A steel tray, 370 mm wide, 412 mm deep and 1.2 mm thick, carries two heavy wound rings and rests on runners along its two sides. Its middle needs support from side to side, from below.

Datum: middle of the tray's underside; x right, y rear. The rings weigh about 15 kg at (-60, -70) and 11.5 kg at (78, 94). As the worst case, let your part carry both at mid-span by itself.

The room is limited. The tray's side flanges have their inner faces at x ±183.8. Their lower edges, 23.8 mm down, slide over the runners, so nothing may hang below them. Toward the front, screw tips come through as far back as y -24. Toward the rear, another channel begins at y 48.

The tray is coated after everything is joined to it. It is used indoors, at up to 40 °C. We need 4,500 a year.

What the tray lacks is depth in its middle, and a hat section adds that with little metal. It is laser cut and folded from 0.91 mm steel, spot welded under the tray and powder coated with it.

It runs across at y 14, between the two rings, and is 360 mm long, so it ends 3.8 mm short of each side flange. The hat is 20.9 mm high, which keeps it 2.9 mm above the edges that slide on the runners. Inside it is 36 mm wide.

A brim on each side has about 12 mm of flat, enough for a row of spot welds. Over the brims it measures 64 mm, and clears the screw tips in front by 6 mm and the channel behind by 2 mm.

If it carried both rings alone at mid-span, 260 N x 370 mm / 4 gives 24 N m. With a section modulus of 0.61 cm³ that is 39 MPa, low for soft steel, so thicker sheet would only add weight.

The part in FreeCAD (millimetres):

```python
"""Shelf stiffener. Hat section, spot welded under the shelf between the two rings.

Drawn about its own middle: y = 0 here is y 14 on the tray, and z = 0 is the tray's underside."""

import FreeCAD as App
import Part
from FreeCAD import Vector

THIN = 0.91
STIFFENER_L = 360
STIFFENER_W = 36
STIFFENER_H = 20
STIFFENER_BRIM = 14


def left_of(heading):
    return Vector(0, -heading.z, heading.y)


def folded(points, t):
    """Section of sheet in the YZ plane, bent square along the points; the metal lies left of their way."""
    line = [Vector(0, y, z) for y, z in points]
    ways = [(b - a).normalize() for a, b in zip(line, line[1:])]
    edges = []
    for offset in (0, t):
        here = line[0] + left_of(ways[0]) * offset
        for corner, before, after in zip(line[1:], ways, ways[1:]):
            outside = before.cross(after).x > 0
            setback = 2 * t if outside else t
            center = corner - before * setback + after * setback
            start = corner - before * setback + left_of(before) * offset
            end = corner + after * setback + left_of(after) * offset
            middle = center + (start + end - center * 2).normalize() * (start - center).Length
            edges.append(Part.LineSegment(here, start).toShape())
            edges.append(Part.Arc(start, middle, end).toShape())
            here = end
        edges.append(Part.LineSegment(here, line[-1] + left_of(ways[-1]) * offset).toShape())
    for end in (0, -1):
        edges.append(Part.LineSegment(line[end], line[end] + left_of(ways[end]) * t).toShape())
    return Part.Face(Part.Wire(Part.sortEdges(edges)[0]))


a, b = STIFFENER_W / 2, STIFFENER_W / 2 + STIFFENER_BRIM
section = folded([(b, 0), (a, 0), (a, -STIFFENER_H), (-a, -STIFFENER_H), (-a, 0), (-b, 0)], THIN)
stiffener = section.translated(Vector(-STIFFENER_L / 2, 0, 0)).extrude(Vector(STIFFENER_L, 0, 0))

result = stiffener
Part.show(result)
```
